Under 2 kg rests on this support in a freezer chamber: a cold plate for specimen discs, the refrigerant pipe beneath it and a loose lid over both. The chamber's stainless floor is level at the rear and, forward of a crease, climbs at 30°; the plate, 80 mm wide and 292 mm from front to rear, needs a flat seat 72 mm above the level floor, centred 30 mm behind the crease, with M4 screws on its centreline 87 mm to front and rear of its middle. The lid stands on the same seat and covers 88 x 300 mm about the same centre, the pipe turns upward 169 mm behind that centre, the place sees -30 °C, meltwater and 70% ethanol, and 400 are needed a year.

The floor itself can carry the front. It climbs to the height of the seat's underside, 70.5 mm, at 70.5 / tan 30° = 122 mm ahead of the crease, so the sheet simply runs forward until its edge lies on the slope. Only the rear needs a leg, and one bend makes it.

The part is 1.52 mm stainless 304, laser-cut and folded. It stands meltwater and ethanol and can be welded to the stainless floor.

It is 88 mm wide, as wide as the lid. The leg's outer face is 154 mm behind the centre. The bend then starts 0.7 mm behind the lid's rear edge, which still lies on the flat, and the leg stays in front of the rising pipe.

Two 5.4 mm holes take pressed-in M4 nuts, because a loose nut could hardly be held under the seat once it is welded in.

The model, in CadQuery:

```python
"""Shelf bracket. Its front edge lies on the sloping floor, and a leg carries its rear."""

from math import radians, tan
import cadquery as cq

SKIN = 1.52
TILT = 30
CREASE_Y = 385
FLOOR_Z = 640
SHELF_Y = 415
SHELF_Z = 712
LID = (88, 300, 36)
SHELF_SCREWS = [(0, -87), (0, 87)]

h, rear = SKIN / 2, LID[1] / 2 + 3
front = CREASE_Y - SHELF_Y - (SHELF_Z - SKIN - FLOOR_Z) / tan(radians(TILT))

# Bent sheet; the inner radius is one thickness
bracket = (
    cq.Workplane("YZ")
    .moveTo(front, 0)
    .lineTo(rear + h - 2 * SKIN, 0)
    .tangentArcPoint((rear + h, -2 * SKIN), relative=False)
    .lineTo(rear + h, FLOOR_Z - SHELF_Z)
    .lineTo(rear - h, FLOOR_Z - SHELF_Z)
    .lineTo(rear - h, -2 * SKIN)
    .tangentArcPoint((rear - h - SKIN, -SKIN), relative=False)
    .lineTo(front, -SKIN)
    .close()
    .extrude(LID[0] / 2, both=True)
)
bracket = (
    bracket.copyWorkplane(cq.Workplane("XY"))
    .pushPoints(SHELF_SCREWS)
    .hole(5.4, SKIN)
)

result = bracket
```
